A pallet changer stands on a welded base. Two legs run forward beside its floor-level table and stop the machine from tipping towards the load. Design one leg. Distances are from its finished front end.

- Finished length 1,325 mm, including a 4 mm closing plate at each end.
- A cross beam, 100 mm wide and 150 mm high, is welded to the inner side, centred at 1,275 mm.
- Foot plates, 120 mm long, are welded underneath, centred at 60 and 1,265 mm. The front levelling screw is at 30 mm, and 95 mm outward of the leg's centre line.
- The underside is 35 mm above the floor; moving frames pass 230 mm above the floor.
- Worst load: 12 kN upward at the front screw, with the cross beam as the root.
- Dry indoor use; 80 legs a year.

The leg is a cantilever. From the front screw to the cross beam's near face is 1,195 mm, so 12 kN gives 14.3 kN m. I take rectangular tube 100 × 150 × 6 mm in S355 and stand it on edge: about 130 MPa. Laid flat, the same tube would see about 160 MPa and bend nearly twice as far. The screw stands 95 mm off the centre line, so it also twists the leg with 1.14 kN m; in the closed tube that is only about 7 MPa of shear. On edge its top is 185 mm above the floor, 45 mm below the moving frames, and its side matches the cross beam's full height for the weld.

The tube is sawn square to 1,317 mm, which leaves 4 mm at each end for the closing plates. It has no holes: feet and beam are welded on, and the levelling screws sit in the feet. Paint after welding is enough for a dry hall.

CAD program (FreeCAD, mm):

```python
"""Leg. The tube lies along z about its middle, with y up; the finished front end, outside the closing plate, is at z = 662.5."""

import FreeCAD as App
import Part
from FreeCAD import Vector

SHEET = 4
BEAM = (100, 150, 6)
LEG_FRONT = -945
LEG_BACK = 380
LEG = LEG_BACK - LEG_FRONT - 2 * SHEET  # centre-line length


def corner_radius(wall):
    return 2 * wall


def rounded_bar(w, h, radius, length):
    bar = Part.makeBox(w, h, length, Vector(-w / 2, -h / 2, -length / 2))
    corners = [e for e in bar.Edges if e.BoundBox.ZLength > length / 2]
    return bar.makeFillet(radius, corners)


w, h, wall = BEAM
outside = rounded_bar(w, h, corner_radius(wall), LEG)
inside = rounded_bar(w - 2 * wall, h - 2 * wall, corner_radius(wall) - wall, LEG)

result = outside.cut(inside)
Part.show(result)
```
